Body of the hydraulic damper in a prosthetic knee, at up to 250 bar; 200 a year. Heights are from its rocking axis, where two 7.98 mm pins carry it, 5.2 kN each, between bushing flanges 39 mm apart. A piston sealed for a 23 mm bore strokes 37.3 mm above it. A gland with a 23.34 mm nose begins at 56 mm and screws in by M25 × 1. A compensation cup, also M25 × 1, seats at 13 mm below. Two valve cartridges of 9 mm stand 15.5 mm behind the axis, 11.8 mm to each side, from 1 to 21 mm up. Each chamber must reach its own valve, and refill from the cup through a check valve. The control board's carrier lies against it 22.5 mm ahead. A relief valve of 6 × 13 mm in the bore's floor opens to the cup at 210 bar. The bridge that holds the valves' motors stands on the block at 21 mm, on two 2 mm dowels and an M3 screw.

With this many oil ways, one block leaks least: I mill barrel, valve block and cup skirt from a single piece of 7075, 92 mm high. The block is 38.6 mm wide, 0.2 mm clear of each flange.

The barrel is 28.6 mm across. At the gland's 23.4 mm seat the wall is 2.6 mm: 25 MPa × 11.7 / 2.6 = 113 MPa on average. In so thick a wall the inner face bears more: 25 MPa × (14.3² + 11.7²) / (14.3² − 11.7²) = 126 MPa, a quarter of the 500 MPa at which 7075-T6 yields. Between bore and valve seats 3.5 mm remain.

A rib on the front holds a long gallery that brings the rod side's oil down to the base. Six cross drillings join chambers, valves and cup, each closed by a pressed plug. The rod side's port opens into the wider gland seat, so the piston's seal never crosses its edge.

The pin holes are 7.94 mm, a 0.04 mm press. The bore is honed, and hard anodising gives the seals a surface that lasts.

CAD program (build123d, mm):

```python
"""Cylinder."""

import math
from typing import NamedTuple
from build123d import *

PIN_D = 8
BORE = 23
BARREL_D = 28.6
SKIRT_END, BLOCK_FOOT, BLOCK_STEP, BORE_FLOOR, DECK, BARREL_TOP = -22, -13, -3, 7, 21, 70
BORE_TOP, GLAND_SEAT, BORE_LEAD_IN = 53.4, 23.4, 30  # the rod side's port opens into the gland's wider seat, where the piston's seal passes clear of it
NUT_ROOM = (12, 4.5)  # in the bore's floor
BLOCK_HALF, BLOCK_FRONT, BLOCK_REAR, BASE_REAR = 19.3, 22.5, -23, -20.5
GALLERY_X, RIB_R = 17.5, 4.7
VALVE_X = -15.5
VALVE_Y = 11.8
VALVE_D = 9
VALVE_FOOT = 1
FEED_Z = 8.5
RETURN_Z = -9
RETURN_X = -14
ROD_SIDE_Z = 55.5
FLEXION_FEED_Y, EXTENSION_FEED_Y = -8, 15
CHECK = (6, 7)
PLUG = (4, 3)
BRIDGE_SCREW_X = -18
DOWEL, DOWELS = (2, 6), [(-19.3, -3.9), (-19.3, 3.9)]
GLAND_AT = 56
RELIEF_VALVE, RELIEF_X = (6, 13), -8  # in the bore's floor: with both taps shut, it lets the rod's own volume out to the compensation chamber at 210 bar
CUP_SIZE = 25
TRUNNION_SEAT = 10
TRUNNION_HOLE = 7.94
BOARD_Z = 17
BOARD_HOLES = [(x, y) for y in (-26, 0) for x in (-14.5, 14.5)]  # on the board


def rounded(points):
    """A face through corners (x, y) or (x, y, radius)."""
    ends = []
    for a, b, c in zip(points[-1:] + points[:-1], points, points[1:] + points[:1]):
        corner = Vector(*b[:2])
        back, on = (Vector(*a[:2]) - corner).normalized(), (Vector(*c[:2]) - corner).normalized()
        r, half = b[2] if len(b) > 2 else 0, math.radians(back.get_angle(on)) / 2
        reach = r / math.tan(half) if r else 0
        ends.append((corner + back * reach, r and corner + (back + on).normalized() * (r / math.sin(half) - r), corner + on * reach))
    edges = []
    for (start, crown, end), following in zip(ends, ends[1:] + ends[:1]):
        if isinstance(crown, Vector):
            edges.append(Edge.make_three_point_arc(start, crown, end))
        edges.append(Edge.make_line(end, following[0]))
    return upward(Face(Wire(edges)))


def upward(face):
    return face if face.normal_at().Z > 0 else -face


def half_section(profile):
    """A turned piece's half section through (radius, z); a third number is the radius of the arc that leads there, positive anticlockwise."""
    edges = []
    for a, b in zip(profile[-1:] + profile[:-1], profile):
        start, end = Vector(*a[:2]), Vector(*b[:2])
        if len(b) > 2:
            chord = end - start
            rise = b[2] - math.copysign(math.sqrt(b[2] ** 2 - chord.length ** 2 / 4), b[2])
            edges.append(Edge.make_three_point_arc(start, (start + end) / 2 + Vector(chord.Y, -chord.X).normalized() * rise, end))
        else:
            edges.append(Edge.make_line(start, end))
    return Plane.XZ * Face(Wire(edges))


def ring(bore, outside, z0, z1):
    return [(bore / 2, z0), (outside / 2, z0), (outside / 2, z1), (bore / 2, z1)]


class Drilled(NamedTuple):
    """A hole: d to depth, ending in the drill's point unless flat; tapped or reamed to reach; its mouth sunk at 90 degrees."""
    at: tuple
    along: tuple
    d: float
    depth: float
    tap: float = 0
    ream: float = 0
    reach: float = 0
    pitch: float = 0
    sink: float = 0
    flat: bool = False

    def solid(self):
        r, wide = self.d / 2, (self.tap or self.ream or self.d) / 2
        mouth = [(self.sink / 2, 0), (wide, self.sink / 2 - wide)] if self.sink else [(wide, 0)]
        step = [(wide, self.reach), (r, self.reach)] if wide > r else []
        tip = self.depth + (0 if self.flat else r / math.tan(math.radians(59)))
        return Plane(self.at, z_dir=self.along) * Solid.revolve(half_section([(0, 0), *mouth, *step, (r, self.depth), (0, tip)]), 360, Axis.Z)

    def thread(self, begins=0):
        start, end = (list(Vector(self.at) + Vector(self.along).normalized() * depth) for depth in (begins, self.reach))
        return {"male": False, "d": self.tap, "pitch": self.pitch or COARSE[self.tap], "from": start, "to": end}


COARSE = {2: 0.4, 2.5: 0.45, 3: 0.5, 4: 0.7, 5: 0.8, 6: 1, 8: 1.25}
UP = (0, 0, 1)
DOWN = (0, 0, -1)
AHEAD = (1, 0, 0)
BACK = (-1, 0, 0)
LEFT = (0, 1, 0)
SIDES = (-1, 1)


def tapped(at, along, size, reach, pitch=0, **more):
    lead = pitch or COARSE[size]
    return Drilled(at, along, round(size - lead + 0.001, 2 if size <= 3 else 1), reach + 2 * lead, tap=size, reach=reach, pitch=pitch, **more)


def drill(holes):
    for hole in holes:
        add(hole.solid(), mode=Mode.SUBTRACT)


VALVES = [(VALVE_X, side * VALVE_Y) for side in SIDES]  # flexion on the right, extension on the left
MOUTH_CORE, MOUTH_FOOT, MOUTH_THREAD = 24, GLAND_AT + 5, GLAND_AT + 6.8  # M25 x 1
GLAND_SEAT_FOOT = BORE_TOP + (GLAND_SEAT - BORE) / 2 / math.tan(math.radians(BORE_LEAD_IN))
GLAND_SEAT_TOP = MOUTH_FOOT - (MOUTH_CORE - GLAND_SEAT) / 2 / math.tan(math.radians(BORE_LEAD_IN))
CYLINDER_BORE = [(0, BORE_FLOOR), (BORE / 2, BORE_FLOOR), (BORE / 2, BORE_TOP), (GLAND_SEAT / 2, GLAND_SEAT_FOOT), (GLAND_SEAT / 2, GLAND_SEAT_TOP), (MOUTH_CORE / 2, MOUTH_FOOT),
                 (MOUTH_CORE / 2, MOUTH_THREAD), (12.5, MOUTH_THREAD), (12.5, BARREL_TOP), (0, BARREL_TOP)]
CUP_SEAT = Drilled((0, 0, SKIRT_END), UP, CUP_SIZE - 1, BLOCK_FOOT - SKIRT_END, tap=CUP_SIZE, pitch=1, reach=7.3, flat=True)
NUT_RECESS = Drilled((0, 0, BORE_FLOOR), DOWN, *NUT_ROOM, flat=True)


def check_seat(at, along, depth, reach):
    return Drilled(at, along, CHECK[0] - 0.2, depth, ream=CHECK[0], reach=reach, flat=True)


def plugged(at, along, depth):
    """A cross drilling, and the seat of the plug that closes it."""
    return [Drilled(at, along, 3.3 if along == LEFT else 3, depth), Drilled(at, along, PLUG[0] - 0.2, PLUG[1] + 0.8, ream=PLUG[0], reach=PLUG[1] + 0.3)]


CYLINDER_TOP_HOLES = [*(h for x, y in VALVES for h in (Drilled((x, y, DECK), DOWN, VALVE_D - 0.2, DECK - VALVE_FOOT, ream=VALVE_D, reach=DECK - VALVE_FOOT - 0.5, sink=VALVE_D + 0.5, flat=True),
                                                      check_seat((x, y, VALVE_FOOT), DOWN, VALVE_FOOT - RETURN_Z + 1, CHECK[1]))),
                      check_seat((RELIEF_X, 0, BORE_FLOOR), DOWN, RELIEF_VALVE[1] + 0.5, RELIEF_VALVE[1]), Drilled((GALLERY_X, 0, BARREL_TOP), DOWN, 3.3, 40, tap=4, reach=6.5)]
CYLINDER_DOWEL_HOLES = [Drilled((x, y, DECK), DOWN, DOWEL[0] - 0.1, DOWEL[1] / 2 + 0.8, ream=DOWEL[0], reach=DOWEL[1] / 2 + 0.2) for x, y in DOWELS]
CYLINDER_FOOT_HOLES = [*(check_seat((x, 0, BLOCK_FOOT), UP, VALVE_FOOT - BLOCK_FOOT + 0.5, VALVE_FOOT - BLOCK_FOOT) for x in (0, GALLERY_X)),
                       Drilled((0, 0, BLOCK_FOOT), UP, 4.2, BORE_FLOOR - BLOCK_FOOT + 1), Drilled((GALLERY_X, 0, BLOCK_FOOT), UP, 4.2, 45),
                       Drilled((RELIEF_X, 0, BLOCK_FOOT), UP, 2.5, BORE_FLOOR - RELIEF_VALVE[1] - BLOCK_FOOT)]
CROSS_DRILLINGS = [((BASE_REAR, 0, RETURN_Z), AHEAD, GALLERY_X - BASE_REAR - 2),  # compensation chamber to both refill valves
                   ((RETURN_X, -BLOCK_HALF, RETURN_Z), LEFT, BLOCK_HALF + VALVE_Y),  # both throttles to the compensation chamber
                   ((BLOCK_REAR, FLEXION_FEED_Y, FEED_Z), AHEAD, 17.5),  # chamber A to the flexion throttle
                   ((BLOCK_FRONT, 0, ROD_SIDE_Z), BACK, 12),  # chamber B to the gallery
                   ((GALLERY_X, -BLOCK_HALF, FEED_Z), LEFT, BLOCK_HALF + EXTENSION_FEED_Y),  # the gallery round the bore
                   ((BLOCK_FRONT, EXTENSION_FEED_Y, FEED_Z), BACK, 36)]  # and on to the extension throttle
CYLINDER_JIG_HOLES = [*(h for way in CROSS_DRILLINGS for h in plugged(*way)),
                      *(Drilled((0, side * BLOCK_HALF, 0), (0, -side, 0), PIN_D - 0.2, TRUNNION_SEAT + 0.2, ream=TRUNNION_HOLE, reach=TRUNNION_SEAT - 0.4) for side in SIDES),
                      *(tapped((BLOCK_FRONT, x, BOARD_Z + y), BACK, 2, 5) for x, y in BOARD_HOLES),
                      tapped((BRIDGE_SCREW_X, 0, DECK), DOWN, 3, 7)]


def block_outline(rear, r):
    return rounded([(BLOCK_FRONT, BLOCK_HALF, 1), (rear, BLOCK_HALF, r), (rear, -BLOCK_HALF, r), (BLOCK_FRONT, -BLOCK_HALF, 1)])


with BuildPart() as piece:
    with BuildSketch(Plane.XY.offset(DECK)) as barrel:
        Circle(BARREL_D / 2)
        add(rounded([(0, -RIB_R), (BLOCK_FRONT, -RIB_R, 2.5), (BLOCK_FRONT, RIB_R, 2.5), (0, RIB_R)]))
        fillet([v for v in barrel.vertices() if 0 < v.X < BARREL_D / 2 and abs(abs(v.Y) - RIB_R) < 0.01], 6.5)
    extrude(amount=BARREL_TOP - DECK)
    extrude(Plane.XY.offset(BLOCK_STEP) * block_outline(BLOCK_REAR, 7.5), DECK - BLOCK_STEP)
    extrude(Plane.XY.offset(BLOCK_FOOT) * block_outline(BASE_REAR, 8), BLOCK_STEP - BLOCK_FOOT)
    revolve(half_section(ring(0, BARREL_D, SKIRT_END, BLOCK_FOOT)), Axis.Z)
    revolve(half_section(CYLINDER_BORE), Axis.Z, mode=Mode.SUBTRACT)
    drill([CUP_SEAT, NUT_RECESS, *CYLINDER_TOP_HOLES, *CYLINDER_DOWEL_HOLES, *CYLINDER_FOOT_HOLES, *CYLINDER_JIG_HOLES])

result = piece.part
```
